A limit switch watches each guide rod of a cart's bumper. This part holds the switch upright on a 5 mm steel plate, with the rod's plastic guide under that plate.

Datum: the plate's top, on the rod's centreline, at the first pair of screws.
- Two M4 screws come up through guide and plate at 0 mm, 12.5 mm to either side.
- The guide has two 4 mm dowel holes 10 mm further forward, also 12.5 mm to either side. The plate's own holes are loose.
- The switch's flat back stands 17.5 mm forward. Its two M4 screws are 20 mm apart and 18.2 mm high; that height must hold within 0.5 mm.
- The plunger pushes up with about 15 N.

A fitter must be able to replace the switch without setting anything by hand. 80 a year.

No adjustment means that the block itself must carry the accuracy, so it is milled from 6061-T6, with seat, switch face and holes referred to one another. The load of 15 N asks for nothing.

It is a plain cuboid, 24 x 36 x 25 mm. Two 4 mm dowels, 8 mm deep in the block, reach through the plate's loose holes into the guide. They place the switch on the guide and thus on the rod, not on the steel plate. The height comes from the seat on the plate.

The two M4 threads from below and the two in the switch face are drilled 11 mm deep. The dowel holes end 9 mm up, 7 mm below the switch's threads, so they never meet. The block is symmetrical about the centreline and fits both sides of the cart.

CAD program (build123d, mm):

```python
"""Switch block. x points forward and z up from the plate's top; the origin lies 8 mm behind the first pair of screws, at the guide's rear face."""

from build123d import *

PAD_T = 5
BUMPER_Z = 90
GUIDE_W = 36
GUIDE_SCREW_X = (8, 68)
GUIDE_SCREW_Y = 12.5
BROD_TAIL = 6.4
ROLLER_X = 33.5
SWITCH_BLOCK, SWITCH_THREAD = (24, 25), 10  # length and height; it holds a limit switch to 0.5 in height, and a cone on the rod lifts the plunger 3.75, which leaves 0.75 either way: the contacts are open at 3, and the travel ends at 4.5
DOWEL, DOWEL_X, DOWEL_IN = (4, 20), 18, 8  # ISO 2338; two stand so deep in the block, and locate it on the guide
CASTOR_H = 100  # from the floor to the underside of the steel plate
LIMIT_BODY = (16, 30, 48)  # thickness, width, height
LIMIT_HOLES = (20, 30)  # apart, height
LOW = (Align.CENTER, Align.CENTER, Align.MIN)
SIDES = (1, -1)  # left, right


def at(origin, z=(0, 0, 1), x=None):
    """A place with its z axis along z."""
    return Plane(origin, x or ((0, 1, 0) if abs(z[0]) > 0.9 else (1, 0, 0)), z).location


DOWN = (0, 0, -1)
GUIDE_SCREWS = [(x, s * GUIDE_SCREW_Y) for x in GUIDE_SCREW_X for s in SIDES]
GUIDE_DOWELS = [(DOWEL_X, s * GUIDE_SCREW_Y) for s in SIDES]
GUIDE_OVER = CASTOR_H - BUMPER_Z
SWITCH_FACE, BRACKET_OVER = ROLLER_X - LIMIT_BODY[0] / 2, GUIDE_OVER + PAD_T  # about the rod
LIMIT_SCREWS = [(SWITCH_FACE, s * LIMIT_HOLES[0] / 2, BROD_TAIL / 2 + LIMIT_HOLES[1] - BRACKET_OVER) for s in SIDES]  # on the switch block

length, height = SWITCH_BLOCK
with BuildPart() as block:
    with Locations((SWITCH_FACE - length / 2, 0)):
        Box(length, GUIDE_W, height, align=LOW)
    with Locations(*[at((x, y, 0), DOWN) for x, y in GUIDE_SCREWS[:2]], *[at(p, (1, 0, 0)) for p in LIMIT_SCREWS]):
        Hole(4 / 2, SWITCH_THREAD + 1)  # M4
    with Locations(*[at((x, y, 0), DOWN) for x, y in GUIDE_DOWELS]):
        Hole(DOWEL[0] / 2, DOWEL_IN + 1)

result = block.part
```
